In the drive of a vacuum's floor roller this gear bridges the gap between a 12-tooth pinion, 14.4 mm away, and the roller's own 28-tooth gear, 19.2 mm away, both of module 0.6 with +0.3 profile shift. It turns on a fixed 2 mm steel pin between a case floor and a cover 11 mm apart; measured from the floor, the pinion's teeth run from 5 to 10.5 mm and the roller gear's from 6.5 to 10, while a wheel below the pinion, from 2.3 to 5 mm, comes within 3 mm of the pin's axis. The roller takes 0.06 N m at 1,200 rpm and 0.25 N m when it jams, and 50,000 are made a year.

Both centre distances come out with 36 teeth and a shift of -0.3. A jam puts 0.25 / 0.0084 = 30 N on a tooth. The teeth are 1 mm thick at the root, with a face of 3.5 mm, and the load acts up to 1.25 mm above it. With sharp roots that would be about 6 x 30 x 1.25 / (3.5 x 1 x 1) = 64 MPa, and 15 MPa in running. The teeth of an idler bend both ways, so the low running figure matters more. Acetal suits it, and slides on the steel pin without a bush. But a jam would come up to its yield of about 65 MPa, and sharp corners raise the stress further. So the roots are rounded by 0.2 mm: the tooth is 1.01 mm thick where it bends most, 1.1 mm under the load, and a jam gives 6 x 30 x 1.1 / (3.5 x 1.01 x 1.01) = 55 MPa, and running 13 MPa, which the rounds raise far less than corners would. They end 0.2 mm above the root, and the mating teeth touch the flanks only from 0.45 mm on.

The teeth sit level with the roller gear's, from 6.5 to 10 mm. Down to the floor only a slim hub goes on. It is 4.8 mm across, which keeps 0.6 mm from the wheel that passes beside it. Hub and 2.2 mm bore are 10.6 mm long, so the gear can't tilt much on its pin.

A ring 1.3 mm deep is cored out of the upper face to even out the walls. The gear is injection moulded through three pin gates, sunk in notches of the hub.

The part in FreeCAD (millimetres):

```python
"""Idler gear. The case floor lies at z = 2.5 (PLATE), and the cover at z = 13.5 (CASE_RIM)."""

import math

import FreeCAD as App
import Part
from FreeCAD import Vector

DRAFT = 0.6


def polar(r, angle, z=0):
    return Vector(r * math.cos(math.radians(angle)), r * math.sin(math.radians(angle)), z)


SHIFT = 0.3
STAGES = [(0.5, 44), (0.6, 48), (0.8, 46)]  # module and teeth of the wheel, from the motor on
PLATE, CASE_RIM, CASE_TOP, END_PLAY = 2.5, 13.5, 16, 0.2
GATE_ANGLES, GATE_SUNK = (0, 120, 240), 0.5
GEAR_BORE = 2.2
IDLER_TEETH = 36


def root_radius(module, count, shift):
    return module * count / 2 + module * (shift - 1.25)


def teeth(module, count, shift, phase=0):
    """An involute spur gear of 20 degrees, with a tooth on +x turned on by phase pitches, and 0.16 module of backlash in a pair."""
    pitch_r, pressure = module * count / 2, math.radians(20)
    base_r, root_r, tip_r = pitch_r * math.cos(pressure), root_radius(module, count, shift), pitch_r + module * (shift + 1)

    def half(r):
        roll = math.acos(min(base_r / r, 1))
        return math.degrees((math.pi / 2 + 2 * shift * math.tan(pressure) - 0.08) / count
                            + math.tan(pressure) - pressure - math.tan(roll) + roll)

    radii = (root_r, (max(base_r, root_r) + tip_r) / 2, tip_r)
    edges = []
    for k in range(count):
        middle = (k + phase) * 360 / count
        up = [polar(r, middle - half(r)) for r in radii]
        down = [polar(r, middle + half(r)) for r in radii[::-1]]
        edges += [Part.Arc(*up).toShape(), Part.makeLine(up[2], down[0]), Part.Arc(*down).toShape(),
                  Part.makeLine(down[2], polar(root_r, middle + 360 / count - half(root_r)))]
    return Part.Face(Part.Wire(edges))


def prism(d, z0, z1, draft=DRAFT):
    """A round prism from z0 to z1; it narrows on the way by the draft."""
    high = abs(z1 - z0)
    end_r = d / 2 - high * math.tan(math.radians(draft))
    return Part.makeCone(d / 2, end_r, high, Vector(0, 0, z0), Vector(0, 0, 1 if z1 > z0 else -1))


def gate_notches(d, bore_d):
    """They keep the stubs of a gear's gates under the thrust face of its hub."""
    high = CASE_RIM - END_PLAY
    low = high - GATE_SUNK
    reach, top_r = d / 2 - 0.5, 1.4 / 2
    low_r = top_r - GATE_SUNK * math.tan(math.radians(10))

    section = Part.makePolygon([Vector(0, -top_r, high), Vector(0, -low_r, low), Vector(0, low_r, low),
                                Vector(0, top_r, high), Vector(0, -top_r, high)])
    channel = Part.Face(section).extrude(Vector(reach, 0, 0))
    end = Part.makeCone(low_r, top_r, GATE_SUNK, Vector(reach, 0, low), Vector(0, 0, 1), 180)
    end.rotate(Vector(reach, 0, low), Vector(0, 0, 1), -90)
    slot = channel.fuse(end).removeSplitter()

    slots = [slot.rotated(Vector(0, 0, 0), Vector(0, 0, 1), a) for a in GATE_ANGLES]
    return prism(bore_d + 0.8, high, low, 10).multiFuse(slots).removeSplitter()


def gear_hub(gear, d=5, bore_d=GEAR_BORE):
    gear = gear.multiFuse([prism(d, 8, PLATE + END_PLAY), prism(d, 8, CASE_RIM - END_PLAY)]).removeSplitter()
    gear = gear.cut(Part.makeCylinder(bore_d / 2, CASE_TOP))
    return gear.cut(gate_notches(d, bore_d))


module = STAGES[1][0]
gear = teeth(module, IDLER_TEETH, -SHIFT, 0.5)
gear.translate(Vector(0, 0, 9))
gear = gear.extrude(Vector(0, 0, 12.5 - 9))

root_r = root_radius(module, IDLER_TEETH, -SHIFT)
roots = [e for e in gear.Edges
         if abs(e.CenterOfMass.z - (9 + 12.5) / 2) < 0.01
         and math.hypot(e.CenterOfMass.x, e.CenterOfMass.y) < root_r + 0.01]
gear = gear.makeFillet(0.2, roots)  # the roots: sharp ones would yield in a jam

gear = gear.cut(prism(16.5, 12.5, 11.2, 3).cut(prism(7, 12.5, 11.2, -3)))
result = gear_hub(gear, 4.8).removeSplitter()
Part.show(result)
```
